A 53 g toy quadcopter needs a top cover over its electronics, 200,000 a year, that looks smart on the shelf and is able to survive falls of 0.8 m. From the floor at mid-craft (mm, nose −y), it stands on a deck at z 20.8 whose four lobes end 36 out, between guard rings of radius 23.75 centred at (±32.25, ±32.25); screws of 1.4 × 4 rise at (±29, 0) and (0, 30), with heads at z 20.6 under raised seats that end at 21.4, and a 1.4 pin stands at (0, −30). The circuit board's top is at z 24.2 and its plugs reach 25.7; a button pushes the board up at (18.6, 0), and a sensor's foam needs a seat at (0, −8.5, 27.3). Three 0.55 wires leave each ring at deck level, 15° from the line to the middle, toward nose or tail, and on that line a ring's gate stub needs 3 × 1.2 clear.

The cover must be light, stiff and good to look at, so it is moulded in ABS with a 0.9 wall. A crown arched fore and aft, with facets falling between four lobes, stiffens that thin roof. The skirt stands 0.1 off the rings and hangs past the deck's lobe ends to hide them.

Three posts, 3 across, take the screws. From the seat at 21.4 to the screw's tip at 24.6 there is 3.2 of screw, point included. A fourth post slips over the pin with a 1.7 bore. Two more end at z 24.4, which backs the board 0.2 above its face against the button's push, and at 27.3 for the foam. All six are bored up to the roof, but sinks will still form over them: the screw posts' walls are about 1.05 thick where they meet the 0.9 roof, and the others' 0.7 to 0.8, while 60% of the roof, or 0.54, is the usual limit. A glossy roof would show them, so the mould's face for the outside of roof and facets has a fine spark-eroded texture, of about Ra 2.2 µm, whose dull sheen hides them. The skirt stays glossy, as its 1° of draft is too little for that texture to leave the mould unscuffed.

Notches of 3.6 × 1.5 pass the wires and others of 3 × 1.2 clear the stubs. Inside corners have a 0.45 radius where posts and the skirt's lobe ends meet the roof, which eases the stress there. Along the rings, the program leaves the bends from skirt to leaning facet and from facet to roof sharp inside, where a fall could start a crack. The mould's drawing therefore asks for the same 0.45 there: the toolmaker rounds those edges of the steel core by hand, which takes less than 0.1 off them.

CAD program (build123d, mm):

```python
"""Canopy."""

import functools
import math
from build123d import *

SPAN = 112
RING_OUT = 23.75
ROTOR = SPAN / 2 - RING_OUT
CORNERS = {"front right": (-1, -1), "rear right": (-1, 1), "rear left": (1, 1), "front left": (1, -1)}
DRAFT = 1  # degrees, on most moulded walls
SLOPE = math.tan(math.radians(DRAFT))
SHUT_OFF = 3  # degrees, on edges along which the halves of a mould shut on each other
SHUT_SLOPE = math.tan(math.radians(SHUT_OFF))
PLAY = 0.1
SHELL_PILOT = 1.1
SHELL_BOSS = 3
DECK_Z, DECK = 20, 0.8
DECK_TOP = DECK_Z + DECK
DECK_REACH = 33.2  # the deck runs between the rings this far; beyond it the canopy's skirt hides its edge
HEAD_RECESS = 0.6
STRIP_LEAD_ANGLE, STRIP_NOTCH = 15, (3.6, 1.5)
CANOPY_WALL, CANOPY_TIP, CANOPY_GAP, RIM_ROUND = 0.9, 37.1, 0.1, 0.7  # roof and facets are textured outside, to hide sinks over the posts
CANOPY_FILLET = CANOPY_WALL / 2  # inside, where posts and the skirt's lobe ends meet the roof; the toolmaker rounds the core as much at the bends along the rings, which are sharp here
GATE_RELIEF = (3, 1.2)  # width and height of a notch in the skirt, behind each ring cover's gate stub
CREST, CROWN_R, CREASE_FALL, SIDE_FALL = 30.6, 117, 0.095, 0.002  # arched fore and aft; it falls from the middle crease, and more steeply toward the sides
CROSS, CROSS_CORNER = 8, 13.7  # half width of the top face's arms; its inner corners along the diagonal
FACET_FALL, CORNER_FALL = 0.38, 0.31  # slopes of the shallow facets between the lobes
KNEE_Z, STEEP_Z = 24.7, 28.5  # the steep facet rises from the ring; its lean is given at this second height, above its top edge
STEEP_ANGLE, STEEP_LEAN = 9.8, (2.5, 1.8, 1.3)  # its creases, and how far it leans back at the crease, midway and at the lobe
CANOPY_SCREWS, CANOPY_PEG, CANOPY_PEG_D = ((29, 0), (-29, 0), (0, 30)), (0, -30), 1.4
BACKER_D, BACKER_GAP, FOAM_SEAT_D, POST_WALL = 2.6, 0.2, 3.8, 0.65  # a post backs the board behind the power switch, and another carries the foam
BOARD_Z = 23.4
BOARD_THICK = 0.8
BOARD_TOP = BOARD_Z + BOARD_THICK
BUTTON = (18.6, 0)
BAROMETER = (0, -8.5)
BAROMETER_CASE = (2.5, 2, 0.95)
FOAM = (4, 4, 3)
FOAM_SQUEEZE = 0.28
FOAM_Z = BOARD_TOP + BAROMETER_CASE[2] - FOAM_SQUEEZE * FOAM[2]  # open-cell foam, stuck in the canopy so that no glue lies on the sensor's port


def polar(r, angle):
    return r * math.cos(math.radians(angle)), r * math.sin(math.radians(angle))


UP = (Align.CENTER, Align.CENTER, Align.MIN)
STATIONS = {name: Location((x * ROTOR, y * ROTOR, 0), (0, 0, math.degrees(math.atan2(-y, -x)))) for name, (x, y) in CORNERS.items()}
SIDEWAYS = {name: x * y for name, (x, y) in CORNERS.items()}  # the way to turn, at each ring, from the line to the middle toward the side lobe; the other way leads to the nose or tail
STRIP_EXITS, STRIP_LEADS = ({name: place * Rot(0, 0, way * SIDEWAYS[name] * STRIP_LEAD_ANGLE) for name, place in STATIONS.items()} for way in (-1, 1))


def turned(*profile):
    """A solid of revolution about z from (radius, z) corners; a third number rounds that corner."""
    with BuildPart() as part:
        with BuildSketch(Plane.XZ) as section:
            Polygon(*[p[:2] for p in profile], align=None)
            for r, z, radius in (p for p in profile if len(p) == 3):
                fillet(section.vertices().sort_by_distance((r, z, 0))[0], radius)
        revolve(axis=Axis.Z)
    return part.part


def boss(d, z0, z1):
    """A round post that is d across at z0 and narrows toward z1."""
    return turned((0, z0), (d / 2, z0), (d / 2 - SLOPE * abs(z1 - z0), z1), (0, z1))


def lobe_tip(half, tip):
    """Control points of a lobe's rounded end, on the +y lobe."""
    reach = ROTOR + (tip - ROTOR) * 4 / 3
    return [(half, ROTOR), (half, reach), (-half, reach), (-half, ROTOR)]


def crown(x, y):
    """Height of the canopy's top face."""
    return CREST - CROWN_R + math.sqrt((CROWN_R - CREASE_FALL * abs(x) - SIDE_FALL * x * x) ** 2 - y * y)


def canopy_plan(z, clear, tip, lean=(0, 0, 0)):
    """The four-lobed outline at height z, standing 'clear' from each shaft."""
    def rim(r, angle):
        return Vector(ROTOR, ROTOR) + Vector(polar(r, 225 + angle))

    with BuildSketch(Plane.XY.offset(z)) as plan:
        with BuildLine():
            for turn in (0, 90, 180, 270):
                crease, between, lobe = ([rim(clear + back, side * angle).rotate(Axis.Z, turn) for side in (1, -1)] for back, angle in zip(lean, (STEEP_ANGLE, 27, 45)))
                ThreePointArc(lobe[0], between[0], crease[0])
                Line(*crease) if lean[0] else ThreePointArc(crease[0], rim(clear, 0).rotate(Axis.Z, turn), crease[1])
                ThreePointArc(crease[1], between[1], lobe[1])
                Bezier(*[Vector(p).rotate(Axis.Z, turn) for p in lobe_tip(ROTOR - clear - lean[2], tip - lean[2])])
        make_face()
    return plan.sketch


def scoop(inset):
    """What the three shallow facets take off the corner between two lobes."""
    lead, far, high = 4, CANOPY_TIP + 3, CREST + 12
    with BuildPart() as part:
        for plane, way, mode in ((Plane.YZ.offset(CROSS - lead), (1, 0, -FACET_FALL), Mode.ADD), (Plane.XZ.offset(lead - CROSS), (0, 1, -FACET_FALL), Mode.INTERSECT)):
            edge = [(s, (crown(CROSS, s) if way[0] else crown(s, CROSS)) + FACET_FALL * lead - 1.1 * inset) for s in (1, far / 2, far)]
            with BuildSketch(plane):
                with BuildLine():
                    ThreePointArc(*edge)
                    Polyline(edge[2], (far, high + 10), (1, high + 10), edge[0])
                make_face()
            extrude(amount=far, dir=way, mode=mode)
        x, y = polar(CROSS_CORNER, 45)
        split(bisect_by=Plane((x, y, crown(x, y) - 1.05 * inset), z_dir=(*polar(CORNER_FALL, 45), 1)), keep=Keep.TOP)
    return part.part


@functools.cache
def canopy_form(inset):
    """The canopy as a solid, or with an inset the room inside it."""
    clear, tip, far = RING_OUT + CANOPY_GAP + inset, CANOPY_TIP - inset, CANOPY_TIP + 2
    low, high, knee = DECK_Z - inset, CREST + 1, KNEE_Z - 0.28 * inset
    with BuildPart() as form:
        loft([canopy_plan(z, clear + SLOPE * (z - DECK_Z), tip - SLOPE * (z - DECK_Z)) for z in (low, high)], ruled=True)
        with BuildSketch(Plane.XY.offset(CREST - CROWN_R)):
            radii = [(x, crown(x, 0) - CREST + CROWN_R - 1.02 * inset) for x in (0, far / 2, far)]
            with BuildLine():
                ThreePointArc(*radii)
                ThreePointArc(*[(-x, r) for x, r in radii])
                Polyline(radii[2], (far, CROWN_R / 2), (-far, CROWN_R / 2), (-far, radii[2][1]))
            make_face()
        revolve(axis=Axis((0, 0, CREST - CROWN_R), (1, 0, 0)), revolution_arc=180, mode=Mode.INTERSECT)
        fillet([edge for edge in form.faces().filter_by(lambda face: face.normal_at().Z > 0.9).edges() if abs(edge.center().X) > 1], CANOPY_FILLET if inset else RIM_ROUND)
        loft([canopy_plan(z, clear + SLOPE * (knee - DECK_Z), far + 2, [back * (z - knee) / (STEEP_Z - KNEE_Z) for back in STEEP_LEAN]) for z in (low - 1, high)], ruled=True, mode=Mode.INTERSECT)
        corner = scoop(inset)
        for quarter in (corner, corner.mirror(Plane.YZ), corner.mirror(Plane.XZ), corner.rotate(Axis.Z, 180)):
            add(quarter, mode=Mode.SUBTRACT)
    return form.part


def skirt_notch(width, height):
    """A notch along x that is so wide at that height over the deck, with round corners and leaning sides."""
    with BuildPart() as notch:
        with BuildSketch(Plane.YZ.offset(RING_OUT - 0.5)) as section:
            foot = width / 2 + SHUT_SLOPE * (DECK + height)
            Polygon((-foot, DECK_Z), (foot, DECK_Z), (width / 2, DECK_TOP + height), (-width / 2, DECK_TOP + height), align=None)
            fillet(section.vertices().group_by(Axis.Y)[-1], CANOPY_FILLET)
        extrude(amount=2)
    return notch.part


@functools.cache
def canopy_notches():
    """Ways for the light strips' leads through the skirt, and room for the ring covers' gate stubs."""
    with BuildPart() as notches:
        for places, size in ((STRIP_EXITS, STRIP_NOTCH), (STATIONS, GATE_RELIEF)):
            with Locations(list(places.values())):
                add(skirt_notch(*size))
    return notches.part


@functools.cache
def make_canopy():
    with BuildPart() as posts:
        for place, outside, bore, end in (*((place, SHELL_BOSS, SHELL_PILOT + 0.06, DECK_TOP + HEAD_RECESS) for place in CANOPY_SCREWS), (CANOPY_PEG, SHELL_BOSS, CANOPY_PEG_D + 3 * PLAY, DECK_TOP),
                                          (BUTTON, BACKER_D, BACKER_D - 2 * POST_WALL, BOARD_TOP + BACKER_GAP), (BAROMETER, FOAM_SEAT_D, FOAM_SEAT_D - 2 * POST_WALL, FOAM_Z + FOAM[2])):
            floor = crown(*place) - CANOPY_WALL - bore / 10
            with Locations(place):
                add(boss(outside + 2 * SLOPE * (CREST - end), CREST, end))
                add(turned((0, end), (bore / 2, end), (bore / 2 - SLOPE * (floor - end), floor, CANOPY_FILLET), (0, floor)), mode=Mode.SUBTRACT)
        add(canopy_form(CANOPY_WALL / 2), mode=Mode.INTERSECT)
    with BuildPart() as canopy:
        add(canopy_form(0))
        add(canopy_form(CANOPY_WALL), mode=Mode.SUBTRACT)
        Box(2 * (DECK_REACH + PLAY), 2 * (DECK_REACH + PLAY), DECK_TOP, align=UP, mode=Mode.SUBTRACT)
        add(canopy_notches(), mode=Mode.SUBTRACT)
        add(posts.part)
        fillet(canopy.edges(Select.NEW), CANOPY_FILLET)
    return canopy.part


result = make_canopy()
```
